This pad joins a small camera unit to its plastic seat on a racing quadcopter. The seat's flat face is 19 mm wide and 12.8 mm high; at its foot a lip, 1.2 mm high and 1.3 mm in front of the face, hooks over the camera's rear board. That board is 21 x 13 mm and 0.8 mm thick, and stands on the same foot. Pilots tilt the camera by pushing on the lens, 19 mm ahead of the board, with about 6 N, and the picture must not wobble afterwards. Camera and seat are joined on the bench, 5,000 a year, and used in dry halls.

The gap fixes the thickness: 1.3 mm to the lip less 0.8 mm of board leaves 0.5 mm. Foam tape fills it and needs no holes in a crowded circuit board.

Ordinary soft foam would let the camera nod, so this is firm acrylic foam with a stiffness of at least 0.6 MPa. Pushing the lens puts 6 N x 19 mm = 114 N mm on the pad. At 18 x 11 mm its edges then see 114 / 363 mm³ = 0.3 MPa, before the lip takes its share. The bond to the seat is to be tested at that load.

The pad nearly fills the face but ends 0.6 mm above the lip, so the board slides into its groove before it meets the adhesive. The rectangle with 1 mm corners is die-cut from tape.

The part in build123d (millimetres):

```python
"""Camera pad."""

from build123d import *

PAD_R = 1
CAMERA_PAD, CAMERA_PAD_T = (18, 11), 0.5  # firm acrylic foam tape, 0.6 MPa or stiffer
size = CAMERA_PAD
thickness = CAMERA_PAD_T

with BuildPart() as part:
    with BuildSketch():
        RectangleRounded(*size, PAD_R)
    extrude(amount=thickness)

result = part.part
```
